Three bolted joints in our gearbox have to be adjusted at assembly, to set gear mesh and bearing play. Each joint is a flat rim, 134.94 across, screwed to a flat face round a 100 mm bore. A spigot of 99.97 on the rim enters the bore, and four M8 screws pass through on a 116 circle, at 45 degrees to the axes of the square face.

Design what goes between the two. The joint needs anything from 0.3 to 0.9 mm, in steps of 0.05. The rim also centres the gearbox in customers' plates, so nothing may stick out past it, however carelessly the fitter lays it in. It is only clamped; the spigot takes the side loads. That makes 1,800 joints a year.

Thickness is what matters, so I take it from the strip: cold-rolled DC01 in 0.1, 0.15, 0.2 and 0.5, combined into a pack. The 0.5 is the one drawn. Laser cutting needs no die, which suits 1,800 joints spread over four gauges.

The outline is a ring of 133.5 with a 101 hole. Pushed fully to one side on the spigot it moves 0.515, so its edge reaches a radius of 67.27, inside the rim's 67.47. The four 9 mm screw holes leave 3 mm of web on the inside and 4.25 on the outside, many times the sheet's thickness, so the ring stays in one piece when handled.

The part in CadQuery (millimetres):

```python
"""Shim."""

import cadquery as cq

BORE_D = 100
SHIM_GAUGES = (0.1, 0.15, 0.2, 0.5)
SHIM_T, SHIM_D, SHIM_HOLE = SHIM_GAUGES[-1], 133.5, BORE_D + 1  # inside the rim, however it lies on the spigot
SCREWS = 4
SCREW_PCD = 116
SCREW_HOLE = 9

result = (
    cq.Workplane("XY")
    .circle(SHIM_D / 2)
    .circle(SHIM_HOLE / 2)
    .polarArray(SCREW_PCD / 2, 45, 360, SCREWS)
    .circle(SCREW_HOLE / 2)
    .extrude(SHIM_T)
)
```
